Each axle of our field vehicle is held sideways by a rod. The rod's upper ball eye hangs below a main rail, between two equal plates; please design that plate. Take the eye's centre as datum.

- The rail is a steel box 50.8 mm wide with 8 mm corners. It is centred over the eye, with its underside 95 mm up.
- The ball is 40 mm wide and takes an M16 bolt lying along the rail. The plates stand square to the rail.
- The rod leaves toward the vehicle's middle.
- On that side a seat plate stands 86 mm from the rail's centre line, and cables run along the rail's flank from 150 mm above the eye.

The rod pushes and pulls with up to 10 kN across the vehicle, shared by the two plates. Expect dust and stones. We need four a year.

The plate has to bring 5 kN from a bolt up to a rail 95 mm above it, so it works as a short cantilever in its own plane. It is laser-cut from 6.35 mm S235, which welds readily to the rail.

Below, it is about 58 mm wide at the 16.5 mm hole. It widens toward the rail as the bending moment grows. Just under the rail it is 97 mm wide: 5,000 N x 90 mm / (6.35 x 97² / 6 mm³) = 45 MPa.

The widening goes toward the vehicle's middle, where the plate also climbs 40 mm up the rail's flank. The weld then grips two faces at right angles; a seam on the underside alone would take all the bending. The top ends 135 mm above the eye, below the cables, and the widest point stays about 12 mm short of the seat plate. The outer corners are rounded.

The model, in CadQuery:

```python
"""Panhard hanger. x points toward the vehicle's middle and y up; the origin is on the bolt's axis, half way through the plate."""

import cadquery as cq

T6 = 6.35
CLEAR = {3: 3.4, 4: 4.5, 5: 6, 6: 7, 8: 9, 10: 11, 12: 13, 16: 16.5, 20: 20.5}
RAIL_BOX_W = 50.8
RAIL_Z0 = 710
FLOOR_Z = 755
LUG_R = 24
PANHARD_Z = (615, 570)

under, side, top = RAIL_Z0 - PANHARD_Z[0], RAIL_BOX_W / 2, FLOOR_Z - PANHARD_Z[0] - 5

# corners (x, y), or (x, y, radius) where they are rounded
corners = [
    (-LUG_R, -LUG_R, 20),
    (LUG_R, -LUG_R, 22),
    (side + 50, under, 20),
    (side + 35, top, 5),
    (side, top),
    (side, under),
    (-LUG_R, under),
]

hanger = (
    cq.Workplane("XY")
    .polyline([c[:2] for c in corners])
    .close()
    .moveTo(0, 0)
    .circle(CLEAR[16] / 2)
    .extrude(T6 / 2, both=True)
)
for x, y, r in (c for c in corners if len(c) == 3):
    hanger = hanger.edges("|Z").edges(cq.selectors.NearestToPointSelector((x, y, 0))).fillet(r)

result = hanger
```
